A stove auger's gear motor needs a front half for its case, which bolts to the stove's bracket and steadies the shafts' front ends. Take depths forward from the seam and (x, y) from the output axis, in mm. The bracket's face lies at 13, with M5 screws at (±32, 29), (±32, -29) and (±32, -79). The rear half offers M4 threads at (±21.5, 29), (±21.5, -79) and (±32, -19.5), and 3 mm dowels, which stand 6 forward, at (-32, 12) and (32, -60). An 18 mm output bush sits at (0, 0). Fixed pins reach 8.9 deep: 3 mm at (10.8, -63.9) and (-4.2, -68.1), 4 mm at (-15.3, -52.3), 6 mm at (4.5, -34.2). The gears on the first three reach 3.5, 3.2 and 5.7 deep, in that order. Round the 6 mm pin a 44.3 mm wheel reaches 5.7 deep. Each gear needs 0.35 in front of it for a shim and play. At 20 Nm the bush carries 260 N and that pin 490 N, with 2.25 times as much in a jam. Yearly need: 60,000.

The part is a shallow tray with bosses and accurate bores, so I die-cast it in aluminium and machine the seats in one set-up. The floor is 2 mm thick.

The pins need more depth than a flat floor gives. A round-ended panel raised 1 mm outside closes their holes with 1 mm of metal. The 6 mm pin then has 2.85 mm of seat, and 490/(6 x 2.85) is 29 MPa.

Six bosses stand out to the bracket, with M5 threads running 13 mm through the cover. The M4 heads sit in pockets that open through the rim, with 5 mm of metal under them. A 22 mm collar makes the bush's seat 4.5 mm long. Three ribs tie the collar's region to the side and top walls. There is none downward, since a 3 mm rib would strike the 44.3 mm wheel.

The part in build123d (millimetres):

```python
"""Cover. X and Y run from the output axis, Z back from the floor's outer face: the seam lies at Z = 9.5, the bracket's face at Z = -3.5."""

from functools import cache
from math import acos, atan2, cos, degrees, dist, radians, sin, tan
from build123d import *

def polar(r, angle, centre=(0, 0)):
    return centre[0] + r * cos(radians(angle)), centre[1] + r * sin(radians(angle))


def bearing(a, b):
    return degrees(atan2(b[1] - a[1], b[0] - a[0]))


def both_sides(half):
    return half + [(-x, y) for x, y in reversed(half)]


SIDE, TOP, MIDDLE, BOTTOM = 32, 29, -29, -79
CORNER_R = 4.5
SEAM = 9.5
WALL, RIM_W, ROOM_R, LOBE_D = 2, 2.2, 2, 9
DRAFT, DRAFT_IN, EDGE_R, ROOT_R = 2, 3, 0.5, 0.8
MOUNT_THREAD, MOUNT_D, MOUNT_H = 5, 7.8, 3.5  # M5 to ISO 261, for the stove's bracket
CORNERS = [(x, y) for x in (-SIDE, SIDE) for y in (TOP, BOTTOM)]
WAIST = [(-SIDE, MIDDLE), (SIDE, MIDDLE)]
MOUNTS = CORNERS + WAIST
COLLAR_D, COLLAR_H = 22, 2.5
PANEL_W, PANEL_TOP, PANEL_BOTTOM, PANEL_R, PANEL_H = 47, -19.5, -71.5, 5, 1
SCREW_X, SCREW_Y = 21.5, -19.5
POSTS = [(-SCREW_X, TOP), (SCREW_X, TOP)]
SCREWS = POSTS + [(-SCREW_X, BOTTOM), (SCREW_X, BOTTOM), (-SIDE, SCREW_Y), (SIDE, SCREW_Y)]
POCKET_D, POCKET_DEPTH = 10, 4.5
SCREW_HOLE = 4.5
DOWELS = [(-SIDE, 12), (SIDE, -60)]
DOWEL_D = 3
DOWEL_SEAT = 7
RIB_W, RIB_H, RIB_FROM, RIB_ANGLES = 2, 3, 12.5, (0, 90, 180)
SLIP = 0.03
MESHES = [(0.6, 12, 38), (0.6, 12, 40), (0.7, 12, 43), (0.8, 13, 54), (1.5, 11, 35)]
CENTRES = [m * (p + w) / 2 for m, p, w in MESHES]
CAN_D = 60
OUTPUT_AT, MOTOR_AT = (0, 0), (0, BOTTOM - CORNER_R + CAN_D / 2)
PIN_4 = polar(CENTRES[4], -82.5)
PIN_3 = polar(CENTRES[3], -137.5, PIN_4)
PIN_2 = polar(CENTRES[2], -55, PIN_3)
REACH = dist(MOTOR_AT, PIN_2)
SWING = degrees(acos((CENTRES[0] ** 2 + REACH ** 2 - CENTRES[1] ** 2) / (2 * CENTRES[0] * REACH)))
PIN_1 = polar(CENTRES[0], bearing(MOTOR_AT, PIN_2) + SWING, MOTOR_AT)
AXES = [MOTOR_AT, PIN_1, PIN_2, PIN_3, PIN_4, OUTPUT_AT]
GEARS = {1: (3, 6, 19.3, 5), 2: (3, 6.3, 13.8, 3), 3: (4, 3.8, 13.7, 3.4), 4: (6, 3.8, 19.3, 5.8)}
SHIM, FLOAT = 0.2, 0.15  # DIN 988 shim rings, and the play at each
GAP = SHIM + FLOAT
BUSH_D = 18
UP = (Align.CENTER, Align.CENTER, Align.MIN)


def boss(d, foot, top, root=ROOT_R, edge=0):
    """A drafted boss, d across at its top, with a blend at its foot. A top that is faced has no round edge."""
    way, r = (1 if top > foot else -1), d / 2 + abs(top - foot) * tan(radians(DRAFT))
    with BuildPart() as part:
        with BuildSketch(Plane.XZ) as section:
            skirt = [(r + 1.2 * root, foot), (r + 1.2 * root, foot - way / 2)] if root else []
            with BuildLine():
                Polyline((0, top), (d / 2, top), (r, foot), *skirt, (0, foot - way / 2), close=True)
            make_face()
            if edge:
                fillet(section.vertices().sort_by_distance((d / 2, top))[0], edge)
            if root:
                fillet(section.vertices().sort_by_distance((r, foot))[0], min(root, abs(top - foot) * 0.6))
        revolve(axis=Axis.Z)
    return part.part


def tray(face, boss_top, boss_edge, lobes):
    """What both halves share: the drafted shell from the seam to a face, with the six mounting bosses."""
    way = 1 if face > SEAM else -1
    with BuildPart() as part:
        with BuildSketch(Plane.XY.offset(SEAM)):
            with Locations((0, (TOP + BOTTOM) / 2)):
                outline = RectangleRounded(2 * (SIDE + CORNER_R), TOP - BOTTOM + 2 * CORNER_R, CORNER_R)
        extrude(amount=face - SEAM, taper=DRAFT)
        with Locations(CORNERS):  # these run on from the shell's corners
            add(boss(2 * (CORNER_R - abs(boss_top - SEAM) * tan(radians(DRAFT))), face, boss_top, root=0, edge=boss_edge))
        with Locations(WAIST):
            add(boss(MOUNT_D, face, boss_top, root=0, edge=boss_edge))
        with BuildSketch(Plane.XY.offset(SEAM)):
            with Locations((0, (TOP + BOTTOM) / 2)):
                Rectangle(outline.width - 2 * (RIM_W + ROOM_R), outline.rectangle_height - 2 * (RIM_W + ROOM_R))
            for places, d in lobes:
                with Locations(places):
                    Circle(d / 2 + ROOM_R, mode=Mode.SUBTRACT)
            offset(amount=ROOM_R)
        room = extrude(amount=face - way * WALL - SEAM, taper=DRAFT_IN, mode=Mode.PRIVATE)
        with BuildPart(mode=Mode.SUBTRACT) as hollow:
            add(room)
            fillet(hollow.edges().group_by(Axis.Z)[-1 if way > 0 else 0], ROOT_R)
    return part.part


def panel(inset):
    """The round-ended panel that covers the pins' seats."""
    r = PANEL_W / 2 - inset
    with BuildSketch() as sketch:
        with BuildLine():
            arc = CenterArc((0, PANEL_TOP - PANEL_W / 2), r, 0, 180)
            FilletPolyline(arc @ 1, (-r, PANEL_BOTTOM + inset), (r, PANEL_BOTTOM + inset), arc @ 0, radius=PANEL_R - inset)
        make_face()
    return sketch.sketch


def screw_pocket():
    """Open toward +X, through the rim."""
    with BuildPart() as pocket:
        with BuildSketch(Plane.XY.offset(POCKET_DEPTH)):
            with Locations((CORNER_R, 0)):
                SlotCenterToCenter(2 * CORNER_R, POCKET_D)
        extrude(amount=-POCKET_DEPTH, taper=-DRAFT_IN)
        fillet(pocket.edges().group_by(Axis.Z)[-1], EDGE_R)
    return pocket.part


@cache
def cover_casting(stock=0):
    with BuildPart() as cover:
        add(tray(0, -MOUNT_H, EDGE_R, [(MOUNTS + DOWELS, LOBE_D), (SCREWS, POCKET_D + 2 * WALL)]))
        add(boss(COLLAR_D, 0, -COLLAR_H, edge=EDGE_R))
        extrude(panel(0), amount=PANEL_H, dir=(0, 0, -1), taper=20)
        extrude(Pos(Z=WALL) * panel(WALL), amount=PANEL_H, dir=(0, 0, -1), taper=20, mode=Mode.SUBTRACT)
        for angle in RIB_ANGLES:
            with BuildSketch(Plane.YZ.rotated((0, 0, angle)).offset(RIB_FROM)) as rib:
                Polygon(both_sides([(RIB_W, WALL / 2), (RIB_W, WALL), (RIB_W / 2 + 0.2, WALL), (RIB_W / 2, WALL + RIB_H)]), align=None)
                fillet(rib.vertices().filter_by(lambda corner: abs(corner.X) < RIB_W - 0.1), EDGE_R)
            extrude(amount=(TOP if angle == 90 else SIDE) + CORNER_R - WALL / 2 - RIB_FROM)
        for x, y in SCREWS:
            outward = (0 if x > 0 else 180) if abs(x) == SIDE else (90 if y > 0 else 270)
            add(Pos(x, y) * Rot(Z=outward) * screw_pocket(), mode=Mode.SUBTRACT)
        for n, (d, front, rear, wide) in GEARS.items():
            with Locations(AXES[n]):
                add(boss(2 * d, WALL - PANEL_H, front - GAP + stock))
    return cover.part


with BuildPart() as cover:
    add(cover_casting())
    Hole(BUSH_D / 2)
    with Locations(MOUNTS):
        Hole(MOUNT_THREAD / 2)
    with Locations(SCREWS):
        Hole(SCREW_HOLE / 2)
    with Locations(Plane.XY.offset(SEAM)), Locations(DOWELS):
        Hole((DOWEL_D + SLIP) / 2, DOWEL_SEAT)
    for n, (d, front, rear, wide) in GEARS.items():
        with Locations(AXES[n]):
            Cylinder((d + SLIP) / 2, front, align=UP, mode=Mode.SUBTRACT)

result = cover.part
```
